An empty module bay in a fan-cooled power shelf must be closed, or warm air flows back out through it. Two panels go with each shelf: 3,000 a year. They come off and go on by hand.

Origin: the middle of the bay (x, right from behind), the shelf's underside (z), and the front wall's outer face.

- Front wall: 1.5 mm thick, with a mouth 106.8 wide and 74 high, centred at x 0, z 44.
- Two M3 threads in the wall at x −64.5, z 22 and 66. There are none on the right.
- Neighbouring fronts leave room from x −75 to 56. The shelf is 88 high.
- Behind the wall, the first 3.4 mm beside the mouth's right edge are free.

It carries no load but handling, and is seen from the front.

With threads on the left only, the right edge needs its own hold. I fold a tongue there that hooks behind the mouth's edge; the panel goes in askew, tongue first, and swings shut.

The tongue is bent at 45 degrees and reaches 1.6 mm past the mouth's edge, with 0.2 mm of clearance to the wall. It is 73.6 mm high, so it fills the mouth and leaves air only 0.2 mm above and below.

On the left, two 5.5 mm holes take the ferrules of captive screws, which can be turned by hand and not lost.

The sheet is 1.52 mm 5052 aluminium, laser cut, folded and powder coated. The face is 130 x 87.4 mm. Its top and bottom edges fold forward 8.5 mm, which stiffens the wide flat face and gives fingers a grip.

The part in OpenSCAD (millimetres):

```openscad
/*
Blank panel. Its tongue fills the height of the bay's mouth and hooks behind its edge; two captive screws hold the other end.

The front wall's outer face is at y = DEPTH, and y points forward, out of the bay.
*/

$fn = 96;
eps = 0.01;

DEPTH = 457;
HEIGHT = 88;
T = 1.52; // all aluminium sheet; bent at a radius of one thickness
BEND = 2 * T;
RELIEF = 2;
FIT = 0.2; // a side, between a folded piece and what it lies in
SILL_H = 7;
FERRULE_HOLE = 5.5;
GUIDE_PLAY = 1.2;
MODULE_W = 105;
MOUTH = [MODULE_W + GUIDE_PLAY + 0.6, HEIGHT - 2 * SILL_H];
FACE_W = 130;
FACE_X = -9.5;
FACE_LIP = 8.5;
FACE_Z = [0.3, HEIGHT - 0.3];
TONGUE_X = 48.8; // a blank's hook behind the edge of its bay's mouth
TONGUE_L = 5.8;
TONGUE_ANGLE = 45;
LOCK_X = -64.5; // captive screws
LOCK_Z = [22, HEIGHT - 22];

// A block as wide as the panel, with its two rear edges, next to the front wall, rounded.
module channel(y, height, radius, width = FACE_W) {
    translate([FACE_X - width / 2, y, HEIGHT / 2])
        rotate([90, 0, 90])
            linear_extrude(width)
                hull() {
                    for (side = [-1, 1])
                        translate([radius, side * (height / 2 - radius)])
                            circle(radius);
                    translate([radius, -height / 2])
                        square([FACE_LIP - radius, height]);
                }
}

// A point of the tongue's section, from the centre of its bend.
function bent(radius, angle, along = 0) = [
    radius * sin(angle) + along * cos(angle),
    radius * cos(angle) - along * sin(angle)
];

tongue_h = MOUTH[1] - 2 * FIT;
face_h = FACE_Z[1] - FACE_Z[0];

// Top and bottom lips stiffen the front panel and are its finger grips.
module face() {
    difference() {
        channel(DEPTH, face_h, BEND);
        channel(DEPTH + T, face_h - 2 * T, T, FACE_W + 2 * eps);
    }
}

relief_x = [TONGUE_X - 1, FACE_X + FACE_W / 2];

module relief() {
    relief_h = tongue_h + 2 * RELIEF;
    translate([relief_x[0], DEPTH - eps, (HEIGHT - relief_h) / 2])
        cube([relief_x[1] - relief_x[0] + eps, T + 2 * eps, relief_h]);
}

module tongue() {
    steps = 12;
    translate([TONGUE_X, DEPTH - T, (HEIGHT - tongue_h) / 2])
        linear_extrude(tongue_h)
            polygon([
                [-1 - eps, BEND],
                for (i = [0:steps]) bent(BEND, TONGUE_ANGLE * i / steps),
                bent(BEND, TONGUE_ANGLE, TONGUE_L),
                bent(T, TONGUE_ANGLE, TONGUE_L),
                for (i = [steps:-1:0]) bent(T, TONGUE_ANGLE * i / steps),
                [-1 - eps, T]
            ]);
}

module ferrule_holes() {
    for (z = LOCK_Z)
        translate([LOCK_X, DEPTH - eps, z])
            rotate([-90, 0, 0])
                cylinder(d = FERRULE_HOLE, h = T + 2 * eps);
}

difference() {
    union() {
        difference() {
            face();
            relief();
        }
        tongue();
    }
    ferrule_holes();
}
```
